A robot arm's shoulder and elbow castings need a stiff, light link between them. Heights are from the lower casting's shoulder, z = 0.

- Lower casting: spigot 72.9 mm across, z = 0 to 36, with eight M6 threads pointing outward at z = 14.
- Upper casting: shoulder at z = 639, the same spigot reaching 36 mm down from it, with eight M5 threads at z = 631.
- Both rings of threads start at 22.5° and repeat every 45°.
- Three 3.5 mm leads pass through the inside.
- A cover round the lower end leaves an opening of 80.6 mm.
- Load: 270 N m of bending for long periods; 640 N m of bending or twist for a moment when a brake closes.
- Sag matters more than strength, and so does weight.
- Indoors, wiped clean; 300 a year.

The link is straight and round, so tube stock does most of the work: 6061-T6, 80 mm outside with a 4 mm wall, cut to 639 mm. The outside nearly fills the cover's opening, because stiffness grows much faster with diameter than weight does.

Both ends are bored to 73 mm over 37 mm. That gives 0.1 mm of play on the spigots, which retaining compound fills, and 1 mm of spare depth, so that the tube's end meets the shoulder first. Only the ends need turning; between them the bore stays at 72 mm.

Eight 6.2 mm holes at the lower end and eight of 5.2 mm at the upper take the screws. The lower row is the weakest section, with a modulus of about 12,200 mm³: 640,000 / 12,200 = 52 MPa. Even tripled at a hole's edge this stays below the alloy's yield of about 240 MPa.

CAD program (FreeCAD, mm):

```python
"""Upper arm tube."""

from math import cos, radians, sin

import FreeCAD as App
import Part
from FreeCAD import Vector

UPPER_ARM = 845
EDGE = 0.4  # lead-in chamfer of turned pieces
ARM_BRANCH = 104
KNUCKLE_BRANCH = 82
TUBE_D, TUBE_WALL = 80, 4
COLLAR_STEP = 10
SPIGOT_D = 73
SPIGOT_L = 36
TUBE_FROM = ARM_BRANCH + COLLAR_STEP
TUBE_L = UPPER_ARM - TUBE_FROM - KNUCKLE_BRANCH - COLLAR_STEP
TUBE_SCREWS = {"arm": (6, 14), "knuckle": (5, 8)}  # thread, distance from the tube's end
LUG_ANGLES = [22.5 + 45 * k for k in range(8)]


def polar(r, angle, z=0):
    return Vector(r * cos(radians(angle)), r * sin(radians(angle)), z)


def section(points):
    corners = [Vector(r, 0, z) for r, z in points]
    return Part.Face(Part.makePolygon(corners + corners[:1]))


def tube_contour():
    """(radius, z) round the half section, every outer corner chamfered."""
    outer, spigot, bore = TUBE_D / 2, SPIGOT_D / 2, TUBE_D / 2 - TUBE_WALL
    low, high = SPIGOT_L + 1, TUBE_L - SPIGOT_L - 1
    c = min(EDGE, 0.4 * (spigot - bore))
    return [
        (outer - EDGE, 0), (outer, EDGE),
        (outer, TUBE_L - EDGE), (outer - EDGE, TUBE_L),
        (spigot + EDGE, TUBE_L), (spigot, TUBE_L - EDGE),
        (spigot, high),
        (bore + c, high), (bore, high - c),
        (bore, low + c), (bore + c, low),
        (spigot, low),
        (spigot, EDGE), (spigot + EDGE, 0),
    ]


def tube_holes():
    (low, rise), (high, drop) = TUBE_SCREWS["arm"], TUBE_SCREWS["knuckle"]
    return [
        Part.makeCylinder((m + 0.2) / 2, TUBE_WALL + 1.6, polar(TUBE_D / 2 + 0.6, a, z), polar(-1, a))
        for m, z in ((low, rise), (high, TUBE_L - drop))
        for a in LUG_ANGLES
    ]


tube = section(tube_contour()).revolve(Vector(0, 0, 0), Vector(0, 0, 1), 360)
tube = tube.cut(tube_holes())

result = tube
Part.show(result)
```
